The thumb of a prosthetic hand sits off-centre in its frame: its flat face is 9.5 mm from the frame's cheek on the little-finger side. What is wanted, 1,000 times a year, is the bearing on that side, which also holds the thumb in its place along a fixed 4.96 mm hardened axle. The thumb's wall there is only 2.5 mm thick, bored 7 mm, and behind it is a slot in which other parts move. About 0.2 mm of side play is right. The thumb swings some 39° at a time, slowly and in grease, and up to about 900 N may press on the bearing when somebody forces the hand open.

Bearing and spacer are made as one piece, so nothing loose has to be threaded onto the axle. A collar 8 mm across and 9.3 mm long spans the gap to the cheek and leaves the 0.2 mm of play.

The barrel presses into the thumb with 0.04 mm of interference. It is 2.4 mm long, because anything beyond the 2.5 mm wall would stand in the slot.

The bore of 5.03 mm, which closes a little on pressing, runs through both, so the axle guides 11.7 mm and the short barrel cannot tilt. The 900 N come in through the thumb's wall, at one end of that length, so they do not spread evenly over it. On the barrel alone they are 900 / (5 × 2.4) = 75 MPa, which phosphor bronze stands for a rare, slow overload. The bush is turned and reamed from bar.

The part in CadQuery (millimetres):

```python
"""Thumb bush."""

import cadquery as cq

PRESS = 0.04  # interference of a pressed bush
EDGE = 0.3  # lead-in chamfer
SHEET = 3
NEAR_Y = -26.5
FAR_Y = 4.5
MID_Y = (NEAR_Y + FAR_Y) / 2
AXLE_D = 5
BUSH_D = 7
BUSH_BORE = AXLE_D + 0.03  # pressing closes it to size
THUMB_TIP_T = 6
THUMB_Y = MID_Y + THUMB_TIP_T / 2  # its flat face
SIDE_PLAY = 0.2  # of the jaws, at each cheek
THUMB_BUSH = [(8, THUMB_Y - FAR_Y + SHEET + SIDE_PLAY, 0), (BUSH_D + PRESS, 0, 2.4)]

mouth = 0.15

(collar_d, collar_z0, collar_z1), (press_d, press_z0, press_z1) = THUMB_BUSH

collar = (
    cq.Workplane("XY", origin=(0, 0, collar_z0))
    .circle(collar_d / 2)
    .extrude(collar_z1 - collar_z0)
    .faces("<Z")
    .chamfer(EDGE)
)
pressed = (
    cq.Workplane("XY", origin=(0, 0, press_z0))
    .circle(press_d / 2)
    .extrude(press_z1 - press_z0)
    .faces(">Z")
    .chamfer(EDGE)
)

result = (
    collar.union(pressed)
    .faces(">Z")
    .workplane(origin=(0, 0, 0))
    .hole(BUSH_BORE)
    .edges(cq.selectors.RadiusNthSelector(0))
    .chamfer(mouth)
)
```
